A gripper squeezes a row of three cans, 600 mm long, between two upright plates. One plate slides, the other is fixed. I want one piece for both: 400 a year.

Heights count down from the underside of the gripper's slides. The cans reach from 220 to 540 mm, and fork tines lie below them. A 5 mm rubber liner goes between plate and cans.

- Sliding plate: hangs from two carriages at x = ±150, each with M5 threads 32 x 50 mm apart, centred 56 mm in over the row from its face.
- Fixed plate: hangs from a bar with M8 screws 190 x 32 mm apart, centred 74 mm out from the row's face.
- Both: an air cylinder or its anchor at 80 mm, x = 0, with a 45 mm spigot and M8 screws on a 56.5 mm square. It pulls with 1,000 N.
- Two 18 mm screw heads at x = ±50, 33 mm in over the row, must pass the sliding plate.

Keep it light.

An angle does both jobs: turned one way its flange lies over the row, turned the other it points outwards. With 8 mm sheet and the liner, both hangers come 69 mm from the same outer corner, so one flange carries both hole patterns.

It is S355, laser-cut and folded once with an 18 mm inside radius. The plate is 680 mm wide and 520 high, so it overlaps the row at both ends and stops 20 mm above the tines. The flange is 106 mm.

Twelve 104 mm holes save weight. The upper row leaves 264 mm of sheet, 185 mm above the cans' push. That gives 1,000 x 185 / 2,816 = 66 MPa. The flange works harder: the cylinder pulls 290 mm above that push, so 1,000 x 290 N mm go into the hangers. If only the 88 mm of sheet at the two carriages bore that, it would be 290,000 / 939 = 309 MPa. S355 yields at 355, and the sheet beside them helps, so it holds.

The cylinder's holes have 1 mm of play each way, to line it up with its anchor. Two 20 mm holes let the screw heads out. The outline and the large holes are broken 0.4 mm for hands.

The part in FreeCAD (millimetres):

```python
"""Clamp plate.

The origin lies on the cylinder's axis, 80 mm below the slides, on the sheet's inner face; y points up, and the flange toward -z.
JAW_TOP, CYLINDER_Z and JAW_ROWS are heights from a level 50 mm above the underside of the slides.
"""

import math
import FreeCAD as App
import Part
from FreeCAD import Vector

EDGE_BREAK = 0.4  # on the cut edges that a hand meets
CLEAR = {3: 3.4, 4: 4.5, 5: 5.5, 6: 6.6, 8: 9, 10: 11, 12: 13.5, 16: 17.5, 20: 22}


def polar(r, angle, about=(0, 0)):
    return about[0] + r * math.cos(math.radians(angle)), about[1] + r * math.sin(math.radians(angle))


def ring(d, count, start=0):
    return [polar(d / 2, start + 360 * k / count) for k in range(count)]


def four(length, width):
    return [(i * length / 2, j * width / 2) for i, j in ((-1, -1), (1, -1), (1, 1), (-1, 1))]


def row(step, count):
    return [step * (k - (count - 1) / 2) for k in range(count)]


TOOL_CIRCLE = 200
TOOL_POINTS = ring(TOOL_CIRCLE, 6)
FRAME_THICK = 20
RAIL_SPAN = 300
CARRIAGE, CARRIAGE_HOLES = (44, 89, 30), (32, 50)  # long block of a size 20 profile rail
JAW_TOP = -FRAME_THICK - CARRIAGE[2]
JAW_WIDTH, JAW_HEIGHT, JAW_FLANGE, JAW_SHEET, JAW_BEND = 680, 520, 106, 8, 18
CARRIAGE_AT = 69  # on a top flange, from the bend's outer corner
JAW_HOLE, JAW_COLUMNS, JAW_ROWS = 104, row(152, 4), [z - 365 for z in row(130, 3)]
LINER = 5
CAN = (200, 240, 320)
JAW_Y = CAN[1] / 2 + LINER
CYLINDER_Z = -130
CYLINDER_SCREWS, CYLINDER_SPIGOT = 56.5, 45  # ISO 15552
CARRIER_POINTS = four(190, 32)
SLIDE_Y = CARRIAGE_AT - JAW_Y - JAW_SHEET
ACCESS_HOLE = 20  # two 18 mm screw heads come out through the sliding plate
CYLINDER_FLOAT = 1  # each way, to line a cylinder up with its anchor before it is tightened
JAW_POINTS = [(x, z - CYLINDER_Z) for x in JAW_COLUMNS for z in JAW_ROWS]


def drills(points, radius, y=0):
    return [Part.makeCylinder(radius, JAW_SHEET + 2, Vector(px, py + y, -1)) for px, py in points]


def leg(joint, end, windows, holes):
    """A flat leg from the bend at y = joint to its free end, with broken edges on its outline and windows."""
    plate = Part.makeBox(JAW_WIDTH, abs(end - joint), JAW_SHEET, Vector(-JAW_WIDTH / 2, min(joint, end), 0))
    corners = [e for e in plate.Edges if e.BoundBox.ZLength > 1 and abs(e.CenterOfMass.y - end) < 0.01]
    plate = plate.makeFillet(5, corners)
    if windows:
        plate = plate.cut(windows)
    cut_edges = [e for e in plate.Edges if e.BoundBox.ZLength < 0.1 and abs(e.CenterOfMass.y - joint) > 0.01]
    plate = plate.makeChamfer(EDGE_BREAK, cut_edges)
    return plate.cut(holes)


# Upright plate, with the holes for a cylinder
bend_start = JAW_TOP - CYLINDER_Z - JAW_SHEET - JAW_BEND
upright = leg(
    bend_start,
    JAW_TOP - JAW_HEIGHT - CYLINDER_Z,
    drills(JAW_POINTS, JAW_HOLE / 2),
    drills([(0, 0)], CYLINDER_SPIGOT / 2 + CYLINDER_FLOAT)
    + drills(four(CYLINDER_SCREWS, CYLINDER_SCREWS), 4 + CYLINDER_FLOAT),
)

# Top flange, drawn flat with y as the distance from the sheet's inner face
carriage_line = CARRIAGE_AT - JAW_SHEET
carriage_points = [(x + dx, dy) for x in row(RAIL_SPAN, 2) for dx, dy in four(*CARRIAGE_HOLES)]
flange = leg(
    JAW_BEND,
    JAW_FLANGE - JAW_SHEET,
    [],
    drills(carriage_points, 3, carriage_line)
    + drills(CARRIER_POINTS, CLEAR[8] / 2, carriage_line)
    + drills(TOOL_POINTS[4:], ACCESS_HOLE / 2, carriage_line - SLIDE_Y),
)
flange_place = App.Placement(
    Vector(0, JAW_TOP - CYLINDER_Z - JAW_SHEET, 0),
    App.Rotation(Vector(1, 0, 0), -90),
)
flange = flange.transformed(flange_place.toMatrix())

# Bend, swept from the upright plate's end face
root = [f for f in upright.Faces if abs(f.CenterOfMass.y - bend_start) < 0.01][0]
bend = root.revolve(Vector(0, bend_start, -JAW_BEND), Vector(-1, 0, 0), 90)

result = upright.multiFuse([bend, flange]).removeSplitter()
Part.show(result)
```
